We need the part that joins four flapping-wing modules into a level cross; two are used, one above the other, 40 a year. Measure from the robot's centre. Each module's frame has two upright side plates, 0.16 mm thick, with outer faces 3.0 mm apart. Both have a notch open towards the centre, from 5.04 to 5.49 mm out and 0.3 mm high. Between them, 2.68 mm apart inside, a cross plate faces the centre at 5.88 mm.

The lower part carries a 5.6 mm ground disc, with a wire passing down through the middle, up to 1.5 mm off centre. The upper one carries a 0.5 g payload. Each wing's reversal twists its module about the vertical by 0.8 N mm at 400 Hz, shared by the two parts. Every milligram counts.

The twist decides the shape. Each web takes 0.4 N mm from a module. A lone spoke 0.24 mm wide would bear 0.4 / (0.16 × 0.24² / 6) = 260 MPa, so four diagonal bars tie neighbouring modules together. If one module twists while its neighbours stand still, push and pull in its two bars can't hold it alone: their lines cross on its centreline, 5.97 mm out, and it can turn about that point. So its spoke and bars must bend. With the ring taken as stiff, the spoke bears about 0.135 N mm at its outer end, or 0.135 / (0.16 × 0.24² / 6) = 88 MPa, a third of the lone spoke's stress, and the bars bend to about 27 MPa. When all four twist together, bars and spokes share it in bending.

The web is laser-cut from 0.16 mm carbon laminate, which is stiff, light and slips into the 0.3 mm notches. Each spoke ends in a crosspiece 3 mm wide that enters both side plates' notches and stops 0.1 mm short of their ends. From it a tongue 2.48 mm wide runs between the side plates to the cross plate at 5.88 mm. That gives a second glued face and squares the module.

The middle is a ring, 5.6 mm outside and 4.8 mm inside. It seats the ground disc at its rim, gives the payload a glue face and leaves the wire a free way through.

CAD program (OpenSCAD, mm):

```openscad
// Centre web.

$fn = 96;

SHEET = 0.16;
PLAY = 0.1;  // for each cut edge of a tab joint; the glue fills it
ROLL_X = 8.8;  // from the robot's centre to the middle of a module's actuator, which is a roll
ROLL_LENGTH = 5;
CONTACT = 0.1;  // a layer of paste between the roll and its end cap, which lies on the cross plate
ROLL_IN = ROLL_X - ROLL_LENGTH / 2;
BASE_X = ROLL_IN - CONTACT - SHEET;
FRAME_WIDTH = 3;
INNER_POST = 0.55;
HORN = 0.45;
INSIDE = FRAME_WIDTH - 2 * SHEET;
FRAME_IN = BASE_X - INNER_POST;
HORN_X = FRAME_IN - HORN;
RING_D = 5.6;
RING_BORE = 4.8;
BAR = 0.24;
BAR_Y = 1.05;

corner = HORN_X - BAR / 2;

// a rectangle from x0 to x1, centred on the x axis
module strip(x0, x1, width) {
    translate([x0, -width / 2]) square([x1 - x0, width]);
}

linear_extrude(SHEET)
    difference() {
        union() {
            circle(d = RING_D);
            for (a = [0:90:270]) rotate(a) {
                strip(0, HORN_X, BAR);
                strip(HORN_X - BAR, FRAME_IN - PLAY, FRAME_WIDTH);
                // a tongue between the side plates, up to the cross plate
                strip(HORN_X, BASE_X - SHEET, INSIDE - 2 * PLAY);
                rotate(45)
                    translate([(corner + BAR_Y) / sqrt(2), 0])
                        square([BAR, (corner - BAR_Y) * sqrt(2) + BAR], center = true);
            }
        }
        circle(d = RING_BORE);
    }
```
